Removable cover in the load deck of a transport vehicle, over the battery and drives.
- Datum: the middle of its bay, which is 1,000 mm long and 580 mm wide.
- It lies on steel girders along both sides, whose inner edges are 240 mm from the middle, and on a steel rib at each end, whose inner edges are 450 mm from it. All their tops are 12 mm below the deck's surface.
- The ribs have M6 threads at 475 mm along and 200 mm across, each way.
- Nothing may stand above the deck.
- A load's foot, 100 x 100 mm with 2 t on it, may stand anywhere on the cover.
- Staff lift it out by hand, so it should weigh 25 kg at most.
- 160 a year.

The deck's surface gives me 12 mm of thickness, and the foot needs all of it. In steel a plate this size would weigh 54 kg. In 6061-T6 aluminium it weighs 18.6 kg, within the limit for lifting.

With 19.6 kN in the middle of a 480 mm span, the formula for a plate supported all round gives about 205 MPa, against a yield point near 275. I would still confirm that with a loaded foot.

The plate is 998 x 576 mm, which leaves 2 mm along each girder side and 1 mm at each end. It laps the girders by 48 mm and the ribs by 49. Four countersunk M6 screws sit flush. They stand near the corners, where the sagging plate prises them least. Laser cutting makes the outline with its 10 mm corners; the screw holes are drilled and countersunk, and the handles' threads are drilled and tapped.

The plate lies flush and the gaps round it are 1 and 2 mm, so its edges give staff nothing to take hold of. Two M8 threads therefore go right through it, midway along and 264 mm across each way, for screw-in handles with at most 12 mm of thread. There the plate lies on the girders, so the holes don't weaken its span. The handles come out again before the deck is loaded.

The model, in CadQuery:

```python
"""Deck cover. It lies flush in the deck, on the girders and on a rib at each end. With the covers off, cells and drives lift out, and the deck can be hoisted by slings round the girders that cross under it."""

import cadquery as cq

SEAM = 2  # between panels
BEAM_Y = 290
DECK_PLATE = 8
UNDERLAY = 3
WEAR_SHEET = 1
COVER_PITCH = 1000
COVER_SINK = 13.44
COVER_SCREWS = (950, 400)  # near the corners, where a sagging cover doesn't prise them
HANDLE_Y = 264  # over the girders, where the cover isn't bent
COVER_T = DECK_PLATE + UNDERLAY + WEAR_SHEET
CLEAR = {3: 3.4, 4: 4.5, 5: 5.5, 6: 6.6, 8: 9, 10: 11, 12: 13.5}  # ISO 273

result = (
    cq.Workplane("XY")
    .box(COVER_PITCH - SEAM, 2 * (BEAM_Y - SEAM), COVER_T, centered=(True, True, False))
    .edges("|Z")
    .fillet(10)
    .copyWorkplane(cq.Workplane("XY", origin=(0, 0, COVER_T)))
    .rarray(*COVER_SCREWS, 2, 2)
    .cskHole(CLEAR[6], COVER_SINK, 90)  # ISO 10642 M6
    .copyWorkplane(cq.Workplane("XY", origin=(0, 0, COVER_T)))
    .pushPoints([(0, -HANDLE_Y), (0, HANDLE_Y)])
    .hole(8)  # M8 for screw-in handles, drawn at the thread's outer diameter
)
```
